This plate carries the inner bearing of a wheelchair lift's barrier arm. It lies flat on the outside of the carriage's 2 mm steel side. All positions are from the arm's axis, toward the wall and up, in mm.

- Bush: 28 outside, 11.5 long with its flange.
- Gearmotor behind the side: three M6 screws at (0, 35), (-30, 17), (-24, -25).
- Two 8 mm stop pins at (19.7, 34.8) and (-11.4, -38.4), hit with up to 625 N.
- Microswitch: M3 screws at (-44.3, 40.0) and (-60.9, 22.1).
- Two lock blocks, 40 wide and 20 high, centred 62 above and below the axis. They join this plate to a second bearing plate, 52 away from middle to middle.
- A 40 × 30 cross beam ends behind the side at (38, 61).

A person leaning on the arm puts 217 N m across the two bushes. The cover leaves 60 toward the wall and 80 toward the stairs at axis height. 300 a year, indoors.

Leaning on the arm loads each bush with 217 / 0.052 = 4.2 kN, and the 2 mm side cannot take that alone. I use 10 mm S235 plate, which is easy to weld to the side and gives the bush a full seat.

The outline follows what the plate must reach. It runs 76 mm up and down, 4 mm past the lock blocks. At the top it goes 56 mm toward the wall, over all but 2 mm of the cross beam's end, so that the beam backs it. Toward the stairs a nose of 70 mm carries the switch. At the bottom it narrows to 52 mm.

Its outline is laser-cut. The M6 and M3 holes are drilled 5 and 2.5 mm, because a laser can't cut holes as small as 2.5 mm cleanly in 10 mm plate. They are tapped in the plate, so no nuts are needed. The stop-pin holes are reamed to 7.97 mm for a tight fit. The 28 mm seat is bored after welding, in line with the second plate, because welding would pull it off line.

CAD program (FreeCAD, mm):

```python
"""Inner arm plate."""

import math
import FreeCAD as App
import Part
from FreeCAD import Vector

ARM_SWING = 170
ARM_PLATE_T = 10
ARM_BUSH = 28
BLOCK_Z = 62
BLOCK_H = 20
STRIKER_D = 8
STRIKER_R = 40
STRIKER_ANGLE = 72
STRIKER_STOP = 2 * math.degrees(math.asin((STRIKER_D + 0.02) / 2 / STRIKER_R))  # the angle between a stop pin and the striker, an 8 mm pin that turns with the arm 40 mm from its axis, when the two touch
ARM_SCREWS = [(0, 35), (-30, 17), (-24, -25)]
SWITCH_HOLES = [(-11.1, 5.15), (11.1, -5.15)]
SWITCH_ROLLER = 13.3
SWITCH_REACH = 15.6


def polar(r, angle):
    return (r * math.cos(math.radians(angle)), r * math.sin(math.radians(angle)))


def outline(*corners):
    """A polygon; the third number rounds that corner."""
    points = [Vector(x, y, 0) for x, y, size in corners]
    arcs = []
    for i, p in enumerate(points):
        size = corners[i][2]
        back = (points[i - 1] - p).normalize()
        ahead = (points[(i + 1) % len(points)] - p).normalize()
        half = back.getAngle(ahead) / 2
        setback = size / math.tan(half)
        middle = p + (back + ahead).normalize() * (size / math.sin(half) - size)
        arcs.append((p + back * setback, middle, p + ahead * setback))
    edges = []
    for i, arc in enumerate(arcs):
        edges.append(Part.Arc(*arc).toShape())
        edges.append(Part.LineSegment(arc[2], arcs[(i + 1) % len(arcs)][0]).toShape())
    return Part.Face(Part.Wire(edges))


def holes(points, d):
    """Cylinders that cut round holes through the plate."""
    return [Part.makeCylinder(d / 2, ARM_PLATE_T + 2, Vector(x, y, -1)) for x, y in points]


def switch_at(contact, way):
    """Where a microswitch lies on a plate, if its pressed roller meets a point and looks along an angle."""
    turned = App.Placement(Vector(*contact, 0), App.Rotation(Vector(0, 0, 1), way - 90))
    return turned * App.Placement(Vector(-SWITCH_ROLLER, -SWITCH_REACH, 0), App.Rotation())


def switch_holes(place):
    centres = [place.multVec(Vector(x, y, 0)) for x, y in SWITCH_HOLES]
    return [(c.x, c.y) for c in centres]


ARM_SWITCH = switch_at(polar(STRIKER_R + STRIKER_D / 2, STRIKER_ANGLE + 90), STRIKER_ANGLE - 90)
ARM_STOPS = [polar(STRIKER_R, STRIKER_ANGLE + a) for a in (-STRIKER_STOP, ARM_SWING + STRIKER_STOP)]

top = BLOCK_Z + BLOCK_H / 2 + 4
profile = outline((-26, -top, 8), (26, -top, 8), (56, 30, 20), (56, top, 4), (-26, top, 8), (-70, 42, 10), (-70, 8, 10))
plate = profile.extrude(Vector(0, 0, ARM_PLATE_T))
plate = plate.cut(
    holes([(0, 0)], ARM_BUSH)
    + holes(ARM_SCREWS, 6)
    + holes(ARM_STOPS, STRIKER_D - 0.03)
    + holes(switch_holes(ARM_SWITCH), 3)
)

result = plate
Part.show(result)
```
